- Body-side half of a toy robot's left forearm. With the outer half it grips the elbow link and lets the hand turn.
- Datum: the point where the elbow axis, which runs along x, meets the seam plane x = 0; x outward, y back, z up.
- Elbow link: tang 7.2 wide (y) and 3.6 thick (x), z −16 to −32.4, with a 2.5 mm hole at z −21; a 2.3 × 10 mm screw comes through from outside. Above the tang the link is 8 mm thick.
- Wrist peg, on the z axis: 6 mm stem; 10 mm drum from z −40 to −36; a lug on the drum sweeps this half at 7.8 mm radius.
- Fist: turns with the peg inside the forearm's lower end; flat top at z −42, where its corners sweep a 9.3 mm radius, and 10.1 mm at z −43.6.
- Outer half: 5 mm boss at (y 7.6, z −25.8) ending at x 0. Seam edges (y) at z −23: −15 and 13; at z −34: −15.5 and 14.
- Load: 30 N on the fist at z −52, any way across the arm.
- 200,000 a year.

The forearm works as a clamp: two ABS shells with ribs shaped to what they hold, so the wrist needs no separate bearing.

Two 1.3 mm ribs stand above and below the peg's drum, with 0.3 mm of play at each. They carry the stem in half-round seats. A 30 N push on the fist puts about 86 N on the lower rib, or 11 MPa over the 6 mm stem. Between the ribs the shell stays open beyond 7.8 mm, so the lug can sweep.

Two thinner webs, 9.6 mm apart, fit the link's tang with 0.1 mm at each edge and take its bending. The screw through the tang keeps it from pulling out. It bites into a boss that starts at the tang's face. It is also one of the only two screws that hold the halves together, and a push on the fist toward the body pries them apart: the peg drives this half off the outer one with the 86 N at the lower rib, and the tang with 67 N at the upper web. The halves lever on the upper end of their seam, 27 mm above that rib but only about 7 and 10 mm above the screws. So this screw bears about 7 × (86 × 27 + 67 × 7) / (7² + 10²) = 130 N, and the other 190 N. At 20 MPa of shear in the ABS, on a 2 mm thread diameter, their 2.6 and 4.2 mm of full thread hold about 330 and 530 N.

The other screw goes in from the body side, in a sunken well tied to both webs. Walls are 1.6 mm.

The part in FreeCAD (millimetres):

```python
"""Forearm inner left."""

import math

import FreeCAD as App
import Part
from FreeCAD import Vector

FOREARM_L = 42
WALL = 1.6
PILOT_D = 1.8
CLEAR_D = 2.5
BOSS_D = 5
WELL_D = 5
TUBE_D = 7.2
ELBOW_W = 4
FOREARM = [(7.2, -5.4, -1, -2), (10.5, -8.2, 5.5, -5), (15, -12, 10, -7.4), (23, -15, 13, -9.8), (34, -15.5, 14, -11.2), (45, -13.4, 13, -11.2), (58, -8.4, 8.4, -9)]
FOREARM_EDGE = [(-20, -24), (-4.4, -14.6), (4.4, -10.4), (9, -48), (0, -43.6), (-20, -40.4)]
FOREARM_SCREWS, TANG_W, TANG_END, WEB = [(0, -21), (7.6, -25.8)], 3.6, -32.4, 1.8  # the elbow link's tang: half width, end, half thickness
WRIST_D = 6
WRIST_DRUM = (-36, -40)
INWARD = Vector(-1, 0, 0)  # from the seam to the wall


def tan(degrees):
    return math.tan(math.radians(degrees))


def slab(y0, y1, z0, z1, x0, x1, draft, at=0):
    """A block from x0 to x1, of the given size at x = at, narrowing toward the wall by the draft."""
    wires = []
    for x in (x0, x1):
        i = (at - x) * tan(draft)
        corners = [(y0 + i, z0 + i), (y1 - i, z0 + i), (y1 - i, z1 - i), (y0 + i, z1 - i), (y0 + i, z0 + i)]
        wires.append(Part.makePolygon([Vector(x, y, z) for y, z in corners]))
    return Part.makeLoft(wires, True, True)


def post(at, x, length, d, draft=0.5):
    """A round boss or tube at (y, z): d across at x, narrowing toward the wall (a negative draft widens it)."""
    return Part.makeCone(d / 2, d / 2 - length * tan(draft), length, Vector(x, *at), INWARD)


def spline(points, ways):
    """A cubic curve through evenly timed points, with the given end velocities."""
    last = len(points) - 1
    poles = [points[0], points[0] + ways[0] * (1 / 3), *points[1:-1], points[-1] - ways[1] * (1 / 3), points[-1]]
    for _ in range(40):
        for k in range(2, last + 1):
            before, after = 1.5 if k == 2 else 1.0, 1.5 if k == last else 1.0
            poles[k] = (points[k - 1] * 6 - poles[k - 1] * before - poles[k + 1] * after) * (1 / (6 - before - after))
    curve = Part.BSplineCurve()
    curve.buildFromPolesMultsKnots(poles, [4] + [1] * (last - 1) + [4], [float(k) for k in range(last + 1)], False, 3)
    return curve.toShape()


def section(s, a0, a1, top, n, mid, slope):
    """Half a section at s: a0 to a1 wide at height mid, reaching to top. n: 2 an ellipse, 3 full, 6 nearly square."""
    a, half, high = (a0 + a1) / 2, (a1 - a0) / 2, top - mid
    lean = min(slope * abs(high), 0.6 * half)
    fine = []
    for k in range(401):
        t = k * math.pi / 400
        r = math.sin(t) ** (2 / n) if 0 < k < 400 else 0
        fine.append((a + (half - lean * r) * math.copysign(abs(math.cos(t)) ** (2 / n), math.cos(t)), mid + high * r))
    run = [0]
    for p, q in zip(fine, fine[1:]):
        run.append(run[-1] + math.dist(p, q))
    spots, i = [fine[0]], 0
    for k in range(1, 12):
        way = run[-1] * k / 12
        while run[i + 1] <= way:
            i += 1
        t = (way - run[i]) / (run[i + 1] - run[i])
        spots.append([u + (v - u) * t for u, v in zip(fine[i], fine[i + 1])])
    spots.append(fine[-1])
    points = [Vector(x, y, -s) for y, x in spots]
    size = math.hypot(lean, high)
    ways = [Vector(way * high, -lean, 0) * (run[-1] / 12 / size) for way in (1, -1)]
    return Part.Wire([spline(points, ways), Part.LineSegment(points[-1], points[0]).toShape()])


def even(rows, count):
    """Rows at even steps, on curves that pass through the given ones and never overshoot them."""
    steps = [math.hypot(b[0] - a[0], max(abs(v - u) for u, v in zip(a[1:4], b[1:4]))) for a, b in zip(rows, rows[1:])]
    rates = [[(v - u) / h for u, v in zip(a, b)] for a, b, h in zip(rows, rows[1:], steps)]
    slopes = [rates[0], *([2 * p * q / (p + q) if p * q > 0 else 0 for p, q in zip(a, b)] for a, b in zip(rates, rates[1:])), rates[-1]]
    out = []
    for i in range(count):
        s, k = i * sum(steps) / (count - 1), 0
        while k < len(steps) - 1 and s > steps[k]:
            s, k = s - steps[k], k + 1
        t, h = s / steps[k], steps[k]
        out.append([(1 + 2 * t) * (1 - t) ** 2 * a + t * (1 - t) ** 2 * h * p + t * t * (3 - 2 * t) * b + t * t * (t - 1) * h * q for a, b, p, q in zip(rows[k], rows[k + 1], slopes[k], slopes[k + 1])])
    return out


def forearm(wall=0.0, sink=0.0, count=14):
    """Half a smooth body through the rows, its skin moved inward by wall; sink carries it on past the seam."""
    rows = even(FOREARM, count)
    wires = []
    for k, (s, a0, a1, top) in enumerate(rows):
        before, after = rows[max(k - 1, 0)], rows[min(k + 1, count - 1)]
        slopes = [(after[i] - before[i]) / (after[0] - before[0]) for i in (1, 2, 3)]
        cosines = [1 / math.hypot(1, m) for m in slopes]
        shift = wall * (slopes[1] * cosines[1] - slopes[0] * cosines[0] - slopes[2] * cosines[2]) / 3  # the skin moves along s as well
        a0 += wall / cosines[0] + slopes[0] * shift
        a1 += -wall / cosines[1] + slopes[1] * shift
        top += wall / cosines[2] + slopes[2] * shift
        if a1 - a0 > 2 and -top > 0.8:
            wires.append(section(s + shift, a0, a1, top, 2.6, sink, tan(2) / min(cosines[:2])))
    return Part.makeLoft(wires, True, False, False, 8)


def pilot(at, seat=0, depth=8, d=PILOT_D):
    """The hole that a screw cuts into, with a lead-in."""
    r = d / 2 + 0.03
    return [
        Part.makeCone(r + 0.32, r, 0.9, Vector(0.5 - seat, *at), INWARD),
        Part.makeCone(r, r - depth * tan(0.55), depth - 0.4, Vector(-seat - 0.4, *at), INWARD),
    ]


def well(at, socket=1):
    """The hole in the tube: socket, clearance for the shank, and the driver's way."""
    return [
        Part.makeCone(BOSS_D / 2 + 0.1, BOSS_D / 2 + 0.06, socket + 0.5, Vector(socket + 0.5, *at), INWARD),
        Part.makeCylinder(CLEAR_D / 2, WALL + 2, Vector(1, *at), INWARD),
        Part.makeCone(WELL_D / 2, WELL_D / 2 + 0.5, 50 - WALL, Vector(-WALL, *at), INWARD),
    ]


def forearm_edge():
    """The gauntlet's open ends, seen from the front."""
    points = [Vector(x, -25, z) for x, z in FOREARM_EDGE]
    prism = Part.Face(Part.makePolygon(points + points[:1])).extrude(Vector(0, 50, 0))
    bend = [e for e in prism.Edges if e.CenterOfMass.distanceToPoint(Vector(0, 0, -43.6)) < 0.01]
    return prism.makeFillet(20, bend)


top, bottom = WRIST_DRUM
ribs = [slab(-20, 20, z - 1.3, z, 2, -25, -0.5) for z in (top + 1.6, bottom - 0.3)]  # the wrist's bearings
tang = slab(-TANG_W - 0.1, TANG_W + 0.1, TANG_END - 1, -15, 3, -WEB - 0.05, 0.5, at=1)
webs = FOREARM_SCREWS[0][1], TANG_END + 1.8  # they grip the link's tang
ribs += [slab(-20, 20, z - 0.6, z + 0.6, 2, -25, -0.5).cut(tang) for z in webs]

# The boss that a screw cuts into, and a web that joins the tube to the wall beside it
boss = post(FOREARM_SCREWS[0], -WEB, 45 - WEB, BOSS_D, -0.5)
ribs.append(boss.rotated(Vector(0, *FOREARM_SCREWS[0]), Vector(1, 0, 0), 90))
y = FOREARM_SCREWS[1][0]
ribs.append(slab(y - 2.7, y + 2.7, webs[1], webs[0], 2, -45, -0.55))

half = forearm().cut(forearm(WALL, 1).cut(ribs))
half = half.common(forearm_edge())
half = half.cut([
    Part.makeCylinder((WRIST_D + 0.3) / 2, top + 2.4 + FOREARM_L + 2, Vector(0, 0, -FOREARM_L - 2)),
    slab(-4.2, 14, -16.4, 0, 1, -ELBOW_W - 0.3, 0.6, at=1),
])

# The tube that a screw's head lies in; its end takes the boss as a spigot
tube = post(FOREARM_SCREWS[1], 1, 46, TUBE_D, -0.5)
half = half.fuse(tube.common(forearm(WALL / 2, 2)))

result = half.cut(pilot(FOREARM_SCREWS[0], WEB, 5.8) + well(FOREARM_SCREWS[1]))
Part.show(result)
```
